Two pumps, a flowmeter and a cable hub hang under the sloping floor of a drone's removable spray tank, and they should come away with it as one unit. Datum: on the tank's centre line at the foot of the slope, where the level floor ends, X across, Y up the slope.

- Tank: M5 threaded bosses at X ±60, Y 45 and 95. It offers no fixing further up.
- Pumps, 0.53 kg each: 4.5 mm foot holes at X ±50 and ±96, Y 106 and 170.
- Flowmeter, 0.17 kg: holes for M4 at X ±42, Y 222.
- Cable hub, 0.07 kg: holes for M4 at X ±42, Y 70.
- All four units are screwed on from below, with no access from above once fitted.
- Load: 2 g in a heavy landing.
- Leaks and wash water run over it.
- 3,000 a year.

All the feet lie in one plane, so a flat plate is enough. For 3,000 a year I laser-cut it and need no tool. 5052-H32 stands up well to wet service, and it is anodised.

Nobody can reach a nut on top, so the plate itself carries the M4 threads. That sets the thickness: 5 mm gives seven turns of M4.

Strength asks for far less. The plate overhangs its upper screws at Y 95, where the pumps, the meter and the plate's own 0.23 kg beyond them give 1.7 N m at 2 g. Across the section left there that is about 3 MPa.

So material can go. A 66 × 182 mm window in the middle and a 32 × 52 mm one over each pump save about 0.2 kg. The outline narrows at both ends round the outermost holes. Four 5.5 mm holes take the screws into the tank. All holes are drilled in one jig, so the patterns agree.

CAD program (CadQuery, mm):

```python
"""Pump plate."""

import cadquery as cq

CLEAR = {3: 3.4, 4: 4.5, 5: 5.5, 6: 6.6, 8: 8.4}
PLATE_T, PLATE_SCREWS = 5, [(x, y) for x in (-60, 60) for y in (45, 95)]
PLATE_OUTLINE = [(-72, 33), (72, 33), (108, 105), (108, 180), (50, 250), (-50, 250), (-108, 180), (-108, 105)]
PLATE_CORNER_R = 8
PLATE_WINDOWS = [(0, (66, 182, 8)), (-73, (32, 52, 6)), (73, (32, 52, 6))]
PUMP_X = 8
PUMP_Y = 138
PUMP_FEET = [(x, y) for x in (42, 88) for y in (-32, 32)]
METER_Y, METER_FEET, HUB_Y = 222, (-42, 42), 70

PLATE_TAPS = [(s * (PUMP_X + x), PUMP_Y + y) for s in (-1, 1) for x, y in PUMP_FEET] + [(x, y) for x in METER_FEET for y in (METER_Y, HUB_Y)]


def pump_plate_blank():
    blank = cq.Workplane("XY").polyline(PLATE_OUTLINE).close().extrude(PLATE_T).edges("|Z").fillet(PLATE_CORNER_R)
    for x, (width, height, radius) in PLATE_WINDOWS:
        window = (
            cq.Workplane("XY", origin=(x, PUMP_Y, 0))
            .rect(width, height)
            .extrude(PLATE_T)
            .edges("|Z")
            .fillet(radius)
        )
        blank = blank.cut(window)
    return blank


plate = (
    pump_plate_blank()
    .faces(">Z")
    .workplane(origin=(0, 0, PLATE_T))
    .pushPoints(PLATE_SCREWS)
    .hole(CLEAR[5])
    .faces(">Z")
    .workplane(origin=(0, 0, PLATE_T))
    .pushPoints(PLATE_TAPS)
    .hole(4)
)

result = plate
```
